A planting unit swings sideways on a lengthwise spindle. One part has to join that spindle to the unit's cross beam, which lies lower.

Datum: the spindle's axis, at the beam's front face.

- The beam is a 60 mm square steel tube. Its top is 50 mm below the datum and its bottom 110 mm below. Its corners are rounded, so the face is flat from 58 to 102 mm below.
- The spindle stands forward, square to that face. It has a round steel flange, 64 mm across, to be fixed for good.
- The unit weighs 2.84 kN. Its weight acts 180 mm behind this part, and jolts double it.
- Mud and water.
- One per machine, 300 machines a year.

The weight behind the beam tries to bend this part over the beam's top edge: 2 × 2.84 kN × 0.18 m = 1.02 kN m in jolts. A flat plate welded to the beam, with the spindle welded to the plate, is the shortest path for that moment.

At the beam's top edge the plate is 180 mm wide and 15 mm thick. The stress there averages 151 MPa, against 235 MPa for S235. At 10 mm it would be 341 MPa and the plate would yield. The stress is higher than average just below the spindle, so a load test should check that place.

The plate narrows upward to the spindle, where the width is no longer needed. It ends 42 mm above the axis, which leaves at least 10 mm round the flange for a weld. The lower edge lies 102 mm below the axis, on the last of the beam's flat face, so the bottom weld has a ledge. Laser cutting makes this outline directly, without tooling.

The model, in CadQuery:

```python
"""Roll plate."""

import cadquery as cq

ROLL_Z = 380
CROSS_Z = 300
ROLL_PLATE_T = 15


def make_roll_plate():
    return (
        cq.Workplane("XY")
        .polyline([
            (-90, CROSS_Z - ROLL_Z - 22),
            (90, CROSS_Z - ROLL_Z - 22),
            (90, -50),
            (36, 42),
            (-36, 42),
            (-90, -50),
        ])
        .close()
        .extrude(ROLL_PLATE_T)
        .edges("|Z and (not <Y) and (not >Y)").fillet(10)
        .edges("|Z and >Y").fillet(20)
        .edges("|Z and <Y").fillet(6)
    )


result = make_roll_plate()
```
